A slotted stay stops a control cabinet's door at 120°. Its slot runs on an upright M6 stud, and this part holds that stud. Depths are from the cabinet's back: the stud stands at 129 mm, and the part is fixed to the flat underside of a 1.5 mm sheet rim that runs from about 132 to 144 mm. The last 3 mm of the rim must stay free for the door's seal. The stay is 16 mm wide and passes just below the part. A door pulled hard against its stop loads the stud with about 500 N, mostly sideways along the rim. Indoor use; 40 a year.

The stud stands just behind the rim, so the part is a small flat tab: one end under the rim, the other reaching back round the stud.

It is 40 mm wide at the front edge and narrows to 20 mm at the free end. The wide root spreads the sideways pull along the thin sheet. That edge ends at 141 mm and leaves the rim's last 3 mm to the seal. It stays unwelded, for a bead along it would run into those 3 mm; the tab is welded along its two sloping sides, some 10 mm each under the flat rim. The free end reaches 10 mm past the stud's centre, 2 mm more than half the stay's width, with 6 mm corner radii.

DC01, 3.42 mm thick, gives a pressed-in M6 stud a firm grip. The stud stands 12 mm from the front edge, so 500 N sideways bends the tab by 6 Nm at most, only some 7 MPa over its 40 mm width. The two welds lie some 36 mm apart: each takes 250 N sideways and at most 167 N lengthways, together 300 N, or 30 MPa on a 1 mm throat.

The tab is laser-cut, and its 6 mm hole is drilled to size for the stud. The stud is pressed in before the tab is welded, as the rim then covers its head. The tab is powder coated with the cabinet, with the stud's thread masked.

The part in CadQuery (millimetres):

```python
"""Cabinet lug.

The origin is the stud's centre, 129 from the cabinet's back, on the face that lies against the rim; y points to the door, and z down.
"""

import cadquery as cq

GUTTER = 144
STAY_PIN = (35, 129)
STAY_W = 16
LUG_W = 40
LUG_T = 3.42
STUD_D = 6

root = GUTTER - 3 - STAY_PIN[1]
bore = STUD_D

tips = [(LUG_W / 4, -STAY_W / 2 - 2), (-LUG_W / 4, -STAY_W / 2 - 2)]
lug = (
    cq.Workplane("XY")
    .polyline([(-LUG_W / 2, root), (LUG_W / 2, root), *tips])
    .close()
    .extrude(LUG_T)
    .edges("|Z and <Y")
    .fillet(6)
    .faces(">Z")
    .workplane(origin=(0, 0, 0))
    .hole(bore)
)

result = lug
```
